One nut holds an air cylinder by its nose in a machine's plate. The nose has an M22 x 1.5 thread and stands 14 mm out from the shoulder that the plate rests on; its last 1 mm is chamfered. Plates are 3 to 5 mm thick, with a hole of up to 22.5 mm.

Cylinders stand side by side, so the nut must turn inside a 38 mm circle. It is tightened to 30 N m with an open spanner, and the cylinder pulls with 736 N at most. Indoor machines, some damp. We use 20,000 a year.

The 38 mm circle rules out the standard ISO 8675 nut, which is 34 mm across flats and up to 39 mm across corners. This one is 29 mm across flats and 33.5 mm across corners, and keeps 3.5 mm of wall outside the thread.

It is 7 mm thick. On a 5 mm plate it ends 12 mm from the shoulder, still on full thread. Of the 7 mm, 6 mm is hexagon for the spanner and 1 mm is a round collar, 28.7 mm across, that turns on the plate.

Tightening gives about 30 / (0.2 x 0.022) = 6.8 kN. Round a 22.5 mm hole the collar bears on 249 mm², so the plate sees 27 MPa.

At this number the nut is cold formed from C10C, pierced and tapped, with little waste. The shape has no undercut and its corners are chamfered. Nickel plating keeps off rust.

The model, in CadQuery:

```python
"""Mounting nut."""

from math import cos, radians, tan
import cadquery as cq

EDGE = 0.3  # edge break
MOUNT_D = 22
NUT_AF = 29
NUT_L = 7
NUT_COLLAR_L = 1
NUT_CHAMFER = 20


def hexagon(across, length, angle):
    """A nut's hexagon, its corners chamfered at that angle on both faces."""
    corners = across / cos(radians(30))
    drop = (corners + EDGE - across) / 2 * tan(radians(angle))
    cones = (
        cq.Workplane("XZ")
        .polyline([
            (0, 0),
            ((across - EDGE) / 2, 0),
            (corners / 2, drop),
            (corners / 2, length - drop),
            ((across - EDGE) / 2, length),
            (0, length),
        ])
        .close()
        .revolve(360, (0, 0, 0), (0, 1, 0))
    )
    return cq.Workplane("XY").polygon(6, corners).extrude(length).intersect(cones)


collar = (
    cq.Workplane("XY", origin=(0, 0, NUT_L - NUT_COLLAR_L))
    .circle((NUT_AF - EDGE) / 2)
    .extrude(NUT_COLLAR_L)
)

nut = (
    hexagon(NUT_AF, NUT_L - NUT_COLLAR_L, NUT_CHAMFER)
    .union(collar)
    .faces(">Z")
    .workplane(origin=(0, 0, 0))
    .hole(MOUNT_D)
)

result = nut
```
